A child from three years pushes a toy shopping trolley by this piece, and sometimes leans on its middle with 150 N. It spans two upright sides whose inner faces are 220 mm apart, and each end enters a round blind socket 24 mm across and 7 mm deep, on one common axis. Through the 5 mm of wood behind each socket comes a 4 x 35 mm countersunk wood screw, flush outside and 5 mm above the socket's axis; the sides must end up exactly 220 mm apart, indoor damp must not jam the fit, and 10,000 are needed a year.

A plain beech dowel does this. At 23.5 mm in diameter it suits a small hand, and the lean gives only 150 x 220 / 4 / 1274 = 6.5 MPa. The 0.5 mm of play in the socket is for varnish and swelling.

I saw it to 234 mm with square ends. They seat on the socket floors, so this length sets the distance between the sides when the screws pull up.

Each end gets a 2.8 mm pilot, 5 mm off the axis to meet its screw. Because the screw is off centre, the socket's wall stops the bar after a few degrees of twist, and a child can't unwind it. The screw reaches 30 mm into the wood, and the pilot is 33 mm deep so that its point never bottoms and splits the end. Both pilots must lie on one line, so they are drilled in a jig.

The model, in FreeCAD:

```python
"""Handle. Its axis lies along Z, with the middle at the origin; -X is up on the trolley."""

import FreeCAD as App
import Part
from FreeCAD import Vector

CLEAR = 220  # between the frames
SOCKET_DEPTH = 7
HANDLE_D = 24
BAR_L = CLEAR + 2 * SOCKET_DEPTH
BAR_PLAY = 0.5  # in the socket, for paint and swelling
PILOT_D = 2.8
PILOT_L = 33
SCREW_INSET = 7  # from the top of its socket: off the axis, it keys the bar against turning
diameter = HANDLE_D

dowel = Part.makeCylinder((diameter - BAR_PLAY) / 2, BAR_L, Vector(0, 0, -BAR_L / 2))
for end in (-1, 1):
    pilot = Part.makeCylinder(
        PILOT_D / 2,
        PILOT_L,
        Vector(SCREW_INSET - diameter / 2, 0, end * BAR_L / 2),
        Vector(0, 0, -end),
    )
    dowel = dowel.cut(pilot)

result = dowel
Part.show(result)
```
